- Needed: 100,000 a year, to free a pluggable module from its cage when a handle is pulled, and to return by itself.
- Datum (mm): x=0 cage stop face, pull towards −x; z=0 module's top face; y=0 centre.
- Cage flaps: 5 wide, z=4.25, tips at x=−29.6; they spring in 1.0 below the sides (y=±9.175) with 3–5 N each and must be lifted flush.
- Housing: side grooves z=1.4–7.1, floor y=±8.775, deepening to ±7.8 behind x=−37.3; beyond x=−29.6 only 2.8 high, ending x=−26.2. The shoulders at x=−29.6, which hold the flaps, have their outer edges bevelled 0.45 deep at 30°.
- Blocks in the grooves: x=−42.4 to −37.3, 2.8 high.
- Rest stop: shoulder x=−48.2, above z=7.1. Nose face z=9.5.
- Lid slots: 0.8 wide, 0.75 deep from z=1.4, y=±7.975, x=−33.8 to −29.5.
- Two springs: Ø1.4, bore 0.9, y=±3.125, z=8.8, rear ends x=−51; fitting pins reach them at x=−53.5.
- Handle: moulded on at x=−65.6 to −58.7, y=±7.2 to ±9.2; 30 N.
- Travel 1.8.

One bent strip can do the whole job: a bridge over the nose and an arm down each side. It is 301 spring strip, 0.3 mm thick, from a progressive die, with bend radii of 1.2 mm because hard strip cracks in tighter ones.

Each arm steps in 1 mm at 40° for the flap, then rises to a round cam whose crest is flush with the module's side. Pulled 1.8 mm, the crest comes within 0.2 mm of the flap's tip, which then rides 0.01 mm below flush; the 0.45 mm bevel on the housing's shoulder takes it over from there.

A 7.1 x 3.2 mm window runs round the housing's block and ends the travel. Beside it 2.1 x 0.3 mm of strip remains, so half of 30 N gives 24 MPa in tension. A lug under each heel runs in the lid's slot and keeps the arm in.

Two tabs drop 0.9 mm to the springs' axes. Their 1.4 mm shoulders push the coils, and 0.6 mm pilots stand in the bores. Ovals in the bridge admit the fitting pins. The ears are set in by 0.75 mm, to leave room for plastic outside them, and have four 1.5 mm holes each to key it.

The part in FreeCAD (millimetres):

```python
"""Latch slider. A bridge with two spring tabs, and two arms that end in the cams which lift the cage's flaps.

Drawn with the module's underside up: z grows from the module's top face towards its underside.
"""

from math import cos, radians, tan
import FreeCAD as App
import Part
from FreeCAD import Vector

WIDTH, HEIGHT = 18.35, 8.5
LATCH_X = -29.6
SHOULDER_X = -48.2
PORT_PITCH = 6.25
PORT_YS = (-PORT_PITCH / 2, PORT_PITCH / 2)  # the springs' axes
EDGE_R = 0.4
PLAY = 0.1
NOSE_Z = 9.5
GUIDE_XS, GUIDE_H = (-42.4, -37.3), 2.8  # a block in the window of each slider arm
SHEET, STROKE, SLIDE_PLAY = 0.3, 1.8, 0.2
BEND_R = 4 * SHEET
ARM_Y, ARM_Z, ARM_H, STEP, STEP_ANGLE = (WIDTH - SHEET) / 2, HEIGHT / 2, 5.3, 1, 40  # y: middle of the strip
STEP_SLOPE = tan(radians(STEP_ANGLE))
BRIDGE_X, BRIDGE_Z, BRIDGE_LIP, BRIDGE_LIP_W = -57, NOSE_Z + PLAY + SHEET / 2, 0.7, 14.6
JOG_X, JOG, JOG_RUN, STEP_X, CAM_X, CAM_W, CAM_TAIL = -57.5, 0.75, 1.2, -34.3, -29.3, 2.4, 1.1
CAM_RISE = STEP + (BEND_R + SHEET / 2) * (1 / cos(radians(STEP_ANGLE)) - 1)  # the round crest lies flush with the body
HEEL_X, LUG_L, LUG_H = LATCH_X - SLIDE_PLAY, 2, 0.75  # a lug under each heel runs in the top shell and holds the arm in
EAR_X, EAR_HOLE_X, EAR_HOLE_D, EAR_HOLE_PITCH = -64.4, -61.8, 1.5, 2.3  # four holes key the handle to each ear
WINDOW_XS, WINDOW_H = (GUIDE_XS[0] - SLIDE_PLAY, GUIDE_XS[1] + STROKE), GUIDE_H + 2 * SLIDE_PLAY
SPRING_TAB_X, SPRING_TAB_W, SPRING_TAB_DROP, SPRING_BEND_X, PILOT_L, PILOT_W = -51, 1.4, 0.9, -49.3, 0.5, 0.6
SPRING_WINDOW, SPRING_WINDOW_W = (-48.7, -51.65), 2.2  # long enough to give each tab its pilot
OVAL_X, OVAL_L, OVAL_W = -53.5, 1.9, 1.2  # narrower than the springs; the fitting pins reach through these
SPRING_TAB_PATH = [
    (SPRING_WINDOW[0], BRIDGE_Z), (SPRING_BEND_X, BRIDGE_Z), (SPRING_BEND_X - SPRING_TAB_DROP / STEP_SLOPE, BRIDGE_Z - SPRING_TAB_DROP),
    (SPRING_TAB_X, BRIDGE_Z - SPRING_TAB_DROP)]
ARM_PATH = [
    (EAR_X, ARM_Y - JOG), (JOG_X - JOG_RUN, ARM_Y - JOG), (JOG_X, ARM_Y),
    (STEP_X, ARM_Y), (STEP_X + STEP / STEP_SLOPE, ARM_Y - STEP),  # the cage's flap drops in here
    (CAM_X, ARM_Y - STEP), (CAM_X + CAM_RISE / STEP_SLOPE, ARM_Y - STEP + CAM_RISE),  # and this cam lifts it out
    (CAM_X + CAM_RISE / STEP_SLOPE + CAM_TAIL, ARM_Y - STEP + CAM_RISE - CAM_TAIL * STEP_SLOPE)]


def prism(xs, width, zs, y=0):
    """A boss or pocket between two x, from the first z to the second."""
    return Part.makeBox(abs(xs[1] - xs[0]), width, zs[1] - zs[0], Vector(min(xs), y - width / 2, zs[0]))


def strip(points, thickness=SHEET, radius=BEND_R + SHEET / 2):
    """The section of bent strip along a middle line."""
    middle = [Vector(x, y, 0) for x, y in points]
    first = (middle[1] - middle[0]).normalize()
    last = middle[0] + Vector(first.y, -first.x, 0) * (thickness / 2)
    edges = []
    # Up the left side of the line, then back down the other
    for line in (middle, middle[::-1]):
        runs = [(b - a).normalize() for a, b in zip(line, line[1:])]
        sides = [Vector(-run.y, run.x, 0) * (thickness / 2) for run in runs]
        start, end = line[0] + sides[0], line[-1] + sides[-1]
        edges.append(Part.makeLine(last, start))
        last = start
        for i, corner in enumerate(line[1:-1]):
            half_angle = runs[i].getAngle(runs[i + 1]) / 2
            reach = radius * tan(half_angle)
            bend_start = corner - runs[i] * reach + sides[i]
            bend_end = corner + runs[i + 1] * reach + sides[i + 1]
            inward = (runs[i + 1] - runs[i]).normalize()
            centre = corner + inward * (radius / cos(half_angle))
            bend_middle = centre - inward * (bend_start - centre).Length
            edges.append(Part.makeLine(last, bend_start))
            edges.append(Part.Arc(bend_start, bend_middle, bend_end).toShape())
            last = bend_end
        edges.append(Part.makeLine(last, end))
        last = end
    return Part.Face(Part.Wire(edges))


arm_zs = (ARM_Z - ARM_H / 2, ARM_Z + ARM_H / 2)
slider = strip(ARM_PATH).translated(Vector(0, 0, arm_zs[0])).extrude(Vector(0, 0, ARM_H))
for zs in ((arm_zs[0], ARM_Z - CAM_W / 2), (ARM_Z + CAM_W / 2, arm_zs[1])):
    slider = slider.cut(prism((HEEL_X, 0), WIDTH, zs, ARM_Y))
slider = slider.fuse(prism((HEEL_X - LUG_L, HEEL_X), SHEET, (arm_zs[0] - LUG_H, arm_zs[0]), ARM_Y - STEP))

# From an arm's outer face, looking in
for dx in (-EAR_HOLE_PITCH / 2, EAR_HOLE_PITCH / 2):
    for dz in (-EAR_HOLE_PITCH / 2, EAR_HOLE_PITCH / 2):
        ear_hole = Part.makeCylinder(
            EAR_HOLE_D / 2, 2 * STEP, Vector(EAR_HOLE_X + dx, ARM_Y + SHEET / 2, ARM_Z + dz), Vector(0, -1, 0))
        slider = slider.cut(ear_hole)
window = prism(WINDOW_XS, 2 * STEP, (ARM_Z - WINDOW_H / 2, ARM_Z + WINDOW_H / 2), ARM_Y + SHEET / 2 - STEP)
window = window.makeFillet(
    EDGE_R, [edge for edge in window.Edges if abs(edge.tangentAt(edge.FirstParameter).y) > 0.99])
slider = slider.cut(window)

# The bridge, whose legs rest against the shell's shoulder
section = strip([(0, BRIDGE_Z), (ARM_Y, BRIDGE_Z), (ARM_Y, ARM_Z)])
section.Placement = App.Placement(Vector(BRIDGE_X, 0, 0), App.Rotation(Vector(1, 1, 1), 120))  # x, y to y, z
bridge = section.extrude(Vector(SHOULDER_X - BRIDGE_X, 0, 0))
bridge_zs = (BRIDGE_Z - SHEET / 2, BRIDGE_Z + SHEET / 2)

oval_r, oval_reach = OVAL_W / 2, (OVAL_L - OVAL_W) / 2
corners = [
    Vector(-oval_reach, -oval_r, 0), Vector(oval_reach, -oval_r, 0),
    Vector(oval_reach, oval_r, 0), Vector(-oval_reach, oval_r, 0)]
oval = Part.Face(Part.Wire([
    Part.makeLine(corners[0], corners[1]),
    Part.Arc(corners[1], Vector(OVAL_L / 2, 0, 0), corners[2]).toShape(),
    Part.makeLine(corners[2], corners[3]),
    Part.Arc(corners[3], Vector(-OVAL_L / 2, 0, 0), corners[0]).toShape(),
]))
oval = oval.translated(Vector(OVAL_X, PORT_YS[1], bridge_zs[0])).extrude(Vector(0, 0, SHEET))

slider = slider.fuse(bridge)
slider = slider.fuse(prism((BRIDGE_X - BRIDGE_LIP, BRIDGE_X), BRIDGE_LIP_W / 2, bridge_zs, BRIDGE_LIP_W / 4))
slider = slider.cut(prism(SPRING_WINDOW, SPRING_WINDOW_W, bridge_zs, PORT_YS[1]))
slider = slider.cut(prism((SPRING_WINDOW[1] - PILOT_L, SPRING_WINDOW[1]), SPRING_TAB_W, bridge_zs, PORT_YS[1]))
slider = slider.cut(oval)

# The spring tab steps down to the spring's axis: its shoulders bear on the end coil, its pilot stands in the bore
tab = strip(SPRING_TAB_PATH).rotated(Vector(0, 0, 0), Vector(1, 0, 0), 90)
tab = tab.translated(Vector(0, PORT_YS[1] - SPRING_TAB_W / 2, 0)).extrude(Vector(0, SPRING_TAB_W, 0))
pilot_zs = (bridge_zs[0] - SPRING_TAB_DROP, bridge_zs[1] - SPRING_TAB_DROP)
pilot = prism((SPRING_TAB_X - PILOT_L, SPRING_TAB_X), PILOT_W, pilot_zs, PORT_YS[1])
slider = slider.fuse(tab).fuse(pilot).removeSplitter()

result = slider.fuse(slider.mirror(Vector(0, 0, 0), Vector(0, 1, 0))).removeSplitter()
Part.show(result)
```
